A toy-brick servo steers each front wheel of a classroom rover, and two of these parts, one above the other, fix it to the end of a suspension link. Taken from the servo's output axis, which stands over the wheel, the case is 24 × 16 mm and centred 4 mm inward. Its ears measure 40 mm over all and 9.6 mm in height, and have no upright holes. The link is 9 mm thick and centred 41.9 mm inward. Its top and bottom edges each have a seat 15.25 mm wide and 4 mm deep, with 9.6 mm of wood between the two. The wheel pushes up with about 12 N at most. Pupils build it with hand tools, and 8,000 are needed a year.

Ears and link are both 9.6 mm high between the two parts, so one pair of flat plates can squeeze both at once. I cut them by laser from 4 mm MDF, which fills the link's seats flush.

A window of 24.3 × 16.3 mm passes over the case and rests on the ears. Two 3.2 mm holes take M3 bolts: one 18.3 mm outward, just clear of the ear, the other 31 mm inward, between ear and link.

Where the plate crosses the link, notches 4.5 mm deep narrow it to 15 mm. Plate and link then lock into each other like a halved joint. The plate runs 9.6 mm past the link, so the notches have wood on both sides.

The wheel's 12 N at 41.9 mm becomes 37 N of push and pull in plates 13.6 mm apart. Even if all of this reached the two strips of 3.85 × 4 mm beside the window, it would make only 1.2 MPa.

The part in CadQuery (millimetres):

```python
"""Front clamp."""

import cadquery as cq

PLATE = 4
THICK = 9
FIT, SNUG = 0.25, 0.15  # whole play of the link in the notches, and play at each side of the servo's case
RUN = 0.1  # gap between the link and the spacer that keeps it off the rover's body
M3_HOLE = 3.2
TRACK = 169
BRICK = 8
SERVO_L = 3 * BRICK
SERVO_W = 2 * BRICK
SERVO_OFFSET = BRICK / 2  # from the output to the middle of the case
SERVO_BOLT = 22.3  # from the middle of the case
CLAMP_W, CLAMP_OUT, CLAMP_R = 24, 24, 6
FRONT_CLAMP_IN, FRONT_NECK, FRONT_BOLT = -56, 15, -31
BODY_W = 68
ROCKER_X = BODY_W / 2 + PLATE + RUN  # from the rover's middle to the link's inner face


def servo_cuts(body, inner_bolt):
    """Cut the window for the case and the two bolt holes of a clamp."""
    return (
        body
        .pushPoints([(-SERVO_OFFSET, 0)])
        .rect(SERVO_L + 2 * SNUG, SERVO_W + 2 * SNUG)
        .cutBlind(PLATE)
        .pushPoints([(inner_bolt, 0), (SERVO_BOLT - SERVO_OFFSET, 0)])
        .circle(M3_HOLE / 2)
        .cutBlind(PLATE)
    )


link = ROCKER_X + THICK / 2 - TRACK / 2
clamp = (
    cq.Workplane("XY")
    .pushPoints([((FRONT_CLAMP_IN + CLAMP_OUT) / 2, 0)])
    .rect(CLAMP_OUT - FRONT_CLAMP_IN, CLAMP_W)
    .extrude(PLATE)
    .edges("|Z")
    .fillet(CLAMP_R)
    .pushPoints([(link, -CLAMP_W / 2), (link, CLAMP_W / 2)])
    .rect(THICK + FIT, CLAMP_W - FRONT_NECK)
    .cutBlind(PLATE)
)

result = servo_cuts(clamp, FRONT_BOLT)
```
